- Holds a plug-in controller on a teaching robot and brings its pins out to jumper wires.
- Datum: the controller's centre; the car's nose is towards -y.
- Controller: two rows of 15 pins, 2.54 mm pitch, 15.24 mm apart, plugged into sockets 2.5 mm wide.
- Jumpers: 12 on the nose side and 4 on the rear side, in housings 2.5 mm square with 0.64 mm square pins. Pupils must see which controller pin each belongs to.
- A two-wire battery lead is soldered on at the -x end.
- Deck: two M3 standoffs, 6 mm high, at (-21.3, -12.7) and (24.1, -12.7). Nuts or screw heads on top are up to 6.5 mm across.
- Load: the push of plugging in the controller.
- One for each car, 1,000 cars a year. Indoors, dry.

Each jumper should stand in line with the controller pin that it serves. All pin holes therefore keep the 2.54 mm grid: two rows of 15 for the sockets and, two steps further out, a row of 14 on each side for jumpers. The free row between leaves 2.6 mm from the socket's side to the jumper housings. Two rear jumpers are exceptions: the driver's 5 V and its switched line stand beside pins A6 and A5, so they need labels.

The outer rows leave out the first column. On the nose side, a hole there would lie 3.5 mm from the standoff's screw, right at the nut's corner. Two more holes in the first column, between the sockets, take the battery lead.

FR4, 1.6 mm thick, is etched and drilled. Holes of 1 mm pass the pins' 0.9 mm diagonal. The board is 51.4 x 32 mm, long enough to reach both standoffs. They hold only its front edge, so the rear needs a finger under it while the controller is pushed in. The 6 mm between board and deck are too low for that finger: the controller is pushed in before the board goes onto the deck, and the board comes off again if the controller is changed.

The part in CadQuery (millimetres):

```python
"""Carrier board."""

import cadquery as cq

SIDES = (-1, 1)
GRID = 2.54  # pitch of all headers, sockets and perforations
M3_CLEAR = 3.2
BOARD_T = 1.6
PIN_HOLE = 1
NANO_PINS = 15
NANO_ROW = 3 * GRID
CARRIER_X, CARRIER, CARRIER_HOLE_IN = 1.4, (51.4, 32), 3
PLUG_ROW = NANO_ROW + 2 * GRID
CARRIER_HOLES = [(CARRIER_X + s * (CARRIER[0] / 2 - CARRIER_HOLE_IN), -PLUG_ROW) for s in SIDES]
LEAD_PADS = [(0, 0), (0, -1)]  # column and row of the 9 V lead's plus and minus


def column_x(column):
    return (column - (NANO_PINS - 1) / 2) * GRID


def perforations():
    """Column and row of the carrier's holes: the controller's two rows, a row for plugs beside each, and the lead's pads."""
    rows = ((round(NANO_ROW / GRID), 0), (round(PLUG_ROW / GRID), 1))
    return [(c, s * r) for r, first in rows for s in SIDES for c in range(first, NANO_PINS)] + LEAD_PADS


board = (
    cq.Workplane("XY")
    .pushPoints([(CARRIER_X, 0)])
    .rect(*CARRIER)
    .pushPoints(CARRIER_HOLES)
    .circle(M3_CLEAR / 2)
    .pushPoints([(column_x(c), r * GRID) for c, r in perforations()])
    .circle(PIN_HOLE / 2)
    .extrude(BOARD_T)
)

result = board
```
